Design the stand that carries a centrifuge's drive on its soft mounts. Measure from the floor's upper face at the spindle; 270° is the front.

- Three rubber mounts, 20 mm across with M6 threads, sit 68 mm up, at radius 58 and 30, 150 and 270°. They carry 13 kg.
- The 90 mm motor hangs between them; stop its sway at 3 mm all round.
- A ballast under the motor, 150 mm across, fills heights 8 to 33. Leave it 4 mm at the sides, and open at the front for a switch.
- The thin floor has M6 clearance holes 97 mm either side, 58 forward and 46 back. It needs stiffening here.
- The guard's feet begin at radius 146.
- Motor leads need an M4 fixing on the right, 18 back and 46 up.

If a carrier breaks off, 18.8 kN throws the motor against the stand. 2,000 a year.

The ballast needs room under the mounts, so the stand is a bridge: a flat top, two uprights and two feet turned outward. It is 3 mm galvanised steel, laser cut and folded, with a plate welded in across the front and another across the back. The zinc is ground off where they join, and the finished seams get zinc paint. The uprights are 160 mm apart inside, which leaves the ballast 5 mm a side. Both plates are open below for the ballast, and the front one so for the switch too.

A 96 mm hole in the top passes the 90 mm motor and stops its sway after 3 mm all round.  The top reaches 72 mm forward, because one mount is at 58, but only 60 mm back. How the hole's edge stands up to a thrown motor has to be shown in a burst test. The uprights alone are too weak for it: thrown sideways, the motor would fold their four bends, each good for some 80 N m, at about 4 × 80 N m / 65 mm = 4.9 kN, not 18.8 kN. So the two plates, also 3 mm, brace them from the top down to the feet. They end 3 mm above the floor, so that the feet bed down. Their openings reach 37 mm up from the floor and are 80 mm wide in front and 110 mm behind, which leaves the ballast 4 mm. Beside them stand legs 40 and 25 mm wide, which have to bend in their own plane: that takes 3 × 40² / 4 × 270 N/mm² = 324 N m for each front leg, and 127 N m for each rear one. Even hinged at the floor, the four hold 2 × (324 + 127) N m / 37 mm = 24 kN.

The feet reach 107 mm either side and take clinched M6 nuts, so the screws go in from below. Fixed at four corners, the folded bridge stiffens the floor. The right upright takes an M4 nut for the leads.

CAD program (OpenSCAD, mm):

```openscad
// Motor stand. A bridge over the ballast, which stiffens the floor; its hole ends the motor's sway all round

$fn = 192;
eps = 0.01;

FOOT_H = 10;
CHASSIS = 2;
HEAVY = 3;
CLEAR_6 = 6.6;
CLINCH_4 = 5.4;  // hole
CLINCH_6 = 8.7;
MOTOR_R = 45;
MOTOR_FLANGE_Z = 108;
MOUNT_R = 58;
MOUNT_H = 28;
MOUNT_ANGLES = [30, 150, 270];
STAND_TOP = MOTOR_FLANGE_Z - MOUNT_H;
STAND_HALF = 83;
STAND_FOOT = 107;
STAND_Y = [-72, 60];
SNUBBER = 3;
STAND_SCREWS = [for (x = [-97, 97], y = [-58, 46]) [x, y]];
STAND_CLIP = [18, 46];  // a clip on its side takes the motor's leads
BRACE_OPENINGS = [80, 110];  // widths in front and behind, round the ballast
BRACE_OPENING_H = 37;

MOUNTS = [for (a = MOUNT_ANGLES) MOUNT_R * [cos(a), sin(a)]];

mid = HEAVY / 2;
top = STAND_TOP - FOOT_H - CHASSIS - HEAVY / 2;
bend = 1.5 * HEAVY;  // middle radius; bends have an inside radius of HEAVY

function arc(centre, r, from, to, steps = 24) =
    [for (i = [0:steps]) let (a = from + (to - from) * i / steps) centre + r * [cos(a), sin(a)]];

function reversed(points) = [for (i = [len(points) - 1:-1:0]) points[i]];

function mirrored(points) = [for (p = points) [-p[0], p[1]]];

// The right half of the wall's skin, d above its middle line, from the foot to the top.
function skin(d) = concat(
    [[STAND_FOOT, mid + d]],
    arc([STAND_HALF - mid + bend, mid + bend], bend - d, 270, 180),
    arc([STAND_HALF - mid - bend, top - bend], bend + d, 0, 90)
);

module section() {
    polygon(concat(
        skin(mid),
        reversed(mirrored(skin(mid))),
        mirrored(skin(-mid)),
        reversed(skin(-mid))
    ));
}

// A plate welded in under the top, which keeps a thrown motor from folding the uprights. It ends clear of the floor.
module brace(opening) {
    half = STAND_HALF - HEAVY + eps;
    difference() {
        translate([-half, HEAVY])
            square([2 * half, top - mid - HEAVY + eps]);
        translate([-opening / 2, 0])
            square([opening, BRACE_OPENING_H]);
    }
}

module holes(places, d) {
    for (p = places)
        translate(p)
            cylinder(d = d, h = 2 * STAND_TOP, center = true);
}

module stand() {
    difference() {
        union() {
            translate([0, STAND_Y[1], 0])
                rotate([90, 0, 0])
                    linear_extrude(height = STAND_Y[1] - STAND_Y[0])
                        section();

            for (b = [[STAND_Y[0] + HEAVY, BRACE_OPENINGS[0]], [STAND_Y[1], BRACE_OPENINGS[1]]])
                translate([0, b[0], 0])
                    rotate([90, 0, 0])
                        linear_extrude(height = HEAVY)
                            brace(b[1]);
        }

        holes([[0, 0]], 2 * (MOTOR_R + SNUBBER));
        holes(MOUNTS, CLEAR_6);
        holes(STAND_SCREWS, CLINCH_6);

        translate([STAND_HALF - HEAVY - eps, STAND_CLIP[0], STAND_CLIP[1]])
            rotate([0, 90, 0])
                cylinder(d = CLINCH_4, h = HEAVY + 2 * eps);
    }
}

stand();
```
